A fuse holder has a knee joint that must fold as soon as its latch lets go. Two springs of opposite hand start the fold, one on each side; this is the near one. Positions are mm outward and upward from the trunnion axis, and sideways from the holder's mid-plane.
- It sits round a 15.4 mm shoulder on that axis, between the toggle's side at 11 mm and a fixed cheek at 20.9 mm sideways. Beside the long leg, from 13.5 mm off the axis, a pad of the toggle reaches 17 mm sideways.
- One end bears on the toggle's back edge, which rises outward at 56° from (0, 8.5). It must stay 1 mm short of the mid-plane. The edge's corner, at 11 mm sideways, is chamfered by 1.5 mm.
- The other end pushes up on a 4 mm peg at (60, 41), free from 17 to 21.5 mm sideways.
- Torque with the joint straight: 2.6 N·m, about 37 N on the peg.
- Folding moves the peg to (49.5, 56), where it must still be pushed.
- It stays loaded for years outdoors.
- Yearly need: 20,000.

Only 9.9 mm is free between toggle and cheek, yet the spring must give 2.6 N·m. Two turns of 3 mm wire take 2 × 3.1 + 3 = 9.2 mm; a third turn would need 12.3 mm.

The mean coil diameter is 20 mm when fitted, so the 17 mm bore clears the shoulder by 0.8 mm all round. The legs bend as well and count as some 0.45 turn. Wound up by 30°, the spring gives 190,000 × 3⁴ × 0.524 / (64 × 20 × 2.45) = 2,570 N·mm. The wire then sees 32 × 2,600 / (π × 3³) = 980 MPa, which calls for spring-hard wire. Stainless 301 gives that and needs only passivating outdoors.

The short leg ends in a hook across the toggle's back edge, 1.8 mm short of the mid-plane. The long leg is cranked to pass under the peg with a straight run of 19 mm, and its tip turns up. As the joint folds, the peg slides about 2 mm along this run. Some 15° of winding remains, so the spring still pushes at the end.

The program draws the spring free. Made to its fitted shape, it would give no torque at all instead of 2.6 N·m. So the long leg stands 30° further up about the coil's axis than when fitted, and the coils are open to a mean diameter of 20.7 mm. Of the 30°, the coils take 30 × 2 / 2.45 = 24.5° and the legs the rest. That winds the coils from 690° to 714.5° and closes them to 20.7 × 690 / 714.5 = 20 mm. Free, they are pitched at 3.23 mm, so that they still don't bind when wound up.

CAD program (build123d, mm):

```python
"""Kick spring, drawn free; it is wound up by 30 degrees as it is fitted.

The origin is on the trunnion axis, 12.8 mm sideways from the holder's mid-plane.
x points 20 degrees above outward, and z away from the mid-plane.
"""

from math import cos, radians, sin
from build123d import *

MOUTH, KNUCKLE, AXLE = Vector(60, 19), Vector(29, 30), Vector(19, 16)
HUB_R = 8.5
WEB_ANGLE, WEB_GAP, WEB_T = 65, 6, 3
PEG_Z = 22
PEG_D = 4
KICK_WIRE = 3
KICK_COIL_R = 10
KICK_COILS = 2
KICK_PITCH = 3.1
KICK_PRELOAD = 30  # degrees that the spring is wound up when fitted
KICK_FREE_R = 10.35  # the winding closes the coils to KICK_COIL_R
KICK_FREE_PITCH = KICK_COILS * KICK_PITCH / (KICK_COILS - KICK_PRELOAD / 360)  # same height, in fewer turns
KICK_BEND_R, KICK_HOOK, KICK_TURN, KICK_ANGLES, KICK_REST, KICK_TIP = 5, 6, 20, (42, 18, 78), 19, 5


def polar(length, angle):
    return Vector(length, 0).rotate(Axis.Z, angle)


DOG_ANGLE = WEB_ANGLE + 90
TOGGLE_CROWN = KNUCKLE + polar(WEB_GAP + WEB_T + (AXLE - KNUCKLE).dot(polar(1, DOG_ANGLE)), DOG_ANGLE)
BACK_ANGLE = (TOGGLE_CROWN - Vector(0, HUB_R)).get_angle(Vector(1, 0))
KICK_SHANK = (KICK_WIRE / 2 + (Vector(0, HUB_R) - polar(KICK_COIL_R, KICK_TURN)).dot(polar(1, BACK_ANGLE + 90))) / cos(radians(BACK_ANGLE - KICK_TURN))
KICK_SEAT = MOUTH + Vector(0, PEG_Z) + polar((PEG_D + KICK_WIRE) / 2, KICK_ANGLES[1] - 90)
KICK_KNEE = polar(KICK_COIL_R + KICK_BEND_R, KICK_TURN) + polar(2 * KICK_BEND_R, KICK_ANGLES[0] - 90)
KICK_LEG = ((KICK_SEAT - KICK_KNEE).dot(polar(1, KICK_ANGLES[1] + 90)) - KICK_BEND_R) / sin(radians(KICK_ANGLES[0] - KICK_ANGLES[1]))
rest_l = KICK_REST

# Hooked over the toggle and under the peg, it starts the knee's fold once the latch lets go
rise, rest, tip = (angle - KICK_TURN for angle in KICK_ANGLES)
with BuildPart() as spring:
    with BuildLine(Plane.XY.offset(KICK_COILS * KICK_PITCH), mode=Mode.PRIVATE) as leg:
        run = JernArc((KICK_FREE_R, 0), (0, -1), KICK_BEND_R, 90 + rise)
        run = PolarLine(run @ 1, KICK_LEG, rise)
        run = JernArc(run @ 1, run % 1, KICK_BEND_R, rest - rise)
        run = PolarLine(run @ 1, rest_l, rest)
        run = JernArc(run @ 1, run % 1, KICK_BEND_R, tip - rest)
        PolarLine(run @ 1, KICK_TIP, tip)
    with BuildLine() as path:
        hook = FilletPolyline((KICK_FREE_R, KICK_SHANK, -KICK_BEND_R - KICK_HOOK), (KICK_FREE_R, KICK_SHANK, 0), (KICK_FREE_R, 0, 0), radius=KICK_BEND_R)
        Helix(KICK_FREE_PITCH, KICK_COILS * KICK_PITCH, KICK_FREE_R, lefthand=True)
        add(leg.line.rotate(Axis.Z, KICK_PRELOAD))
    with BuildSketch(Plane(hook @ 0, z_dir=hook % 0)):
        Circle(KICK_WIRE / 2)
    sweep(path=path.wire(), is_frenet=True)

result = spring.part
```
